This is the left upper side of a cargo drone's pod, the fixed skin between the belly and a large hatch. The outer lines are given. With y counted forward from the main spar and z up from the chord plane, the skin starts at a firewall at y = -490 and runs to the nose at 1,530. It meets the belly at z = 0, the hatch at z = 140, the wing's root 350 mm out from the middle, and its right-hand partner on the centreline. Plywood frames at y = -225, 43, 620 and 1,180 carry it from inside, so it bears only the air's pressure, some 630 Pa, in rain and sun. Between the frames, more plywood backs its edges: a coaming 20 mm wide, with its top at z = 138, under the hatch line; a longeron 4 mm thick along the belly seam from y = 420 to 1,380; a rib just inside the wing's root; and a ring ahead of the firewall. Sixty are needed a year, and tooling money is short.

A double-curved skin two metres long with almost no load suits vacuum forming: one cheap single-sided tool, and no lay-up by hand. PC-ABS forms well, takes knocks and can be painted. The finished wall is 1.4 mm, about 1.6 kg per square metre.

The joints are placed to help the process. Below the hatch line the surface only falls away towards the belly, so the half shell lifts off its tool without undercuts.

All the edges lie in flat planes: the centreline, the chord plane, the hatch line at 140, the firewall and the wing's root. Trimming is therefore a set of plane cuts. At the centreline and the chord plane each edge stops 0.08 mm short, which leaves 0.16 for glue between two shells. There are no holes or flanges; the frames, coaming, longeron, rib and ring inside provide the surfaces to glue to.

The part in FreeCAD (millimetres):

```python
"""Left deck."""

import math

import FreeCAD as App
import Part
from FreeCAD import Vector

SIDES = (-1, 1)  # left, right
DECK_WALL = 1.4
SEAM = 0.16
PLAN = [(0, 1530, -556), (30, 1518, -547), (60, 1485, -520), (90, 1433, -488), (120, 1360, -469), (150, 1266, -462),
        (180, 1148, -459), (210, 985, -455), (240, 805, -449), (270, 625, -440), (290, 507, -432), (310, 415, -423),
        (330, 360, -413), (355, 322, -401), (390, 295, -386), (440, 277, -371), (510, 269, -359), (600, 262, -353),
        (700, 254, -350)]
TIP = (2850, 88, -296)
CAMBER = 0.02  # NACA 2415
ROOT_GROWTH = 0.2  # share of the root's extra chord that also thickens it
SPINE = [(-560, 70, 140, 100), (-440, 92, 190, 128), (-335, 110, 285, 141), (-110, 142, 440, 129), (100, 162, 480, 110),
         (300, 173, 410, 94), (500, 173, 345, 86), (725, 173, 305, 83), (950, 166, 275, 88), (1160, 135, 250, 88),
         (1380, 85, 210, 60), (1535, 40, 180, 36)]
TRANSOM_Y = -490
POD_X = 350
HATCH_Z = 140
STATIONS = range(-18, 367, 6)
POINTS = 96


def faired(rows):
    """A batten (natural cubic spline) through a table: gives the other columns at any value of the first."""
    knots = [row[0] for row in rows]
    steps = [b - a for a, b in zip(knots, knots[1:])]
    columns, bends = list(zip(*rows))[1:], []
    for v in columns:
        lean, load = [0.0], [0.0]
        for i in range(1, len(steps)):
            pivot = 2 * (steps[i - 1] + steps[i]) - steps[i - 1] * lean[-1]
            kink = (v[i + 1] - v[i]) / steps[i] - (v[i] - v[i - 1]) / steps[i - 1]
            load.append((6 * kink - steps[i - 1] * load[-1]) / pivot)
            lean.append(steps[i] / pivot)
        bend = [0.0]
        for a, b in zip(lean[::-1], load[::-1]):
            bend.append(b - a * bend[-1])
        bends.append(bend[::-1])

    def columns_at(value):
        i = min(max(sum(knot <= value for knot in knots) - 1, 0), len(steps) - 1)
        t = (value - knots[i]) / steps[i]
        u = 1 - t
        return [u * v[i] + t * v[i + 1] + ((u**3 - u) * m[i] + (t**3 - t) * m[i + 1]) * steps[i] ** 2 / 6 for v, m in zip(columns, bends)]

    return columns_at


root_edges = faired([(-x, lead, trail) for x, lead, trail in PLAN[:0:-1]] + PLAN)
hump = faired(SPINE)


def straight_edges(x):
    share = (abs(x) - PLAN[-1][0]) / (TIP[0] - PLAN[-1][0])
    return [a + (b - a) * share for a, b in zip(PLAN[-1][1:], TIP[1:])]


def naca(f, camber=0.0):
    """Height of a 15% NACA four-digit section at the share f of its chord, in chords."""
    f = min(max(f, 0), 1)
    half = 0.75 * (0.2969 * math.sqrt(f) - 0.126 * f - 0.3516 * f**2 + 0.2843 * f**3 - 0.1036 * f**4)
    return half + camber * (1 - ((f - 0.4) / (0.4 if f < 0.4 else 0.6)) ** 2)


def height(x, y):
    """Distance of the outer skin from the chord plane: the wing section, with the spine on it."""
    (lead, trail), (plain_lead, plain_trail) = root_edges(x), straight_edges(x)
    chord, plain = lead - trail, plain_lead - plain_trail
    section = naca((lead - y) / chord, CAMBER) * (plain + (chord - plain) * ROOT_GROWTH)
    crown, foot, rise = hump(y)
    shoulder, nose, stern = 9, 120, 28  # lengths over which it is rounded off
    flank = shoulder * sum(math.log1p(math.exp((s * x - crown) / shoulder)) for s in SIDES) / (foot - crown)
    fullness = 1 - 0.22 * (x / crown) ** 2 / (1 + (x / crown) ** 2 / 4)
    ends = math.tanh(math.sqrt(max(lead - y, 0) / nose)) * math.tanh(max(y - trail, 0) / stern)
    return section + rise * fullness * max(1 - flank, 0) ** 2 * ends


def wing(x, turn):
    """A point of the pod; turn runs from 0 at the leading edge to pi at the trailing edge."""
    lead, trail = root_edges(x)
    y = lead - (lead - trail) * (1 - math.cos(turn)) / 2
    return Vector(x, y, height(x, y))


def beneath(x, turn, depth):
    """The point of the section at x that lies depth under the skin."""
    chordwise = wing(x, min(turn + 0.004, math.pi)) - wing(x, max(turn - 0.004, 0))
    spanwise = wing(x + 0.5, turn) - wing(x - 0.5, turn)
    inward = spanwise.normalize().cross(chordwise.normalize()).normalize()
    flat = Vector(0, inward.y, inward.z)
    return wing(x, turn) + flat * (depth / flat.dot(flat))


def body(depth):
    """Upper half of the pod, depth under its skin, on a drafted plinth beyond the chord plane."""
    plinth, sections = -10 if depth else -5, []
    for x in STATIONS:
        line = [beneath(x, math.pi * k / POINTS, depth) for k in range(POINTS + 1)]
        corners = [line[-1], Vector(x, line[-1].y - 2, plinth), Vector(x, line[0].y + 5, plinth), line[0]]
        arch = Part.BSplineCurve()
        arch.interpolate(Points=line, Parameters=[float(k) for k in range(len(line))])
        edges = [Part.LineSegment(a, b).toShape() for a, b in zip(corners, corners[1:])]
        sections.append(Part.Wire([arch.toShape()] + edges))
    return Part.makeLoft(sections, True, False, False, 8)


# The part of the pod's wall that lies between the seams, the transom and the hatch
box = Part.makeBox(POD_X - SEAM / 2, 1600 - TRANSOM_Y, HATCH_Z - SEAM / 2, Vector(SEAM / 2, TRANSOM_Y, SEAM / 2))
part = box.common(body(0)).cut(body(DECK_WALL))

result = part.mirror(Vector(0, 0, 0), Vector(1, 0, 0))
Part.show(result)
```
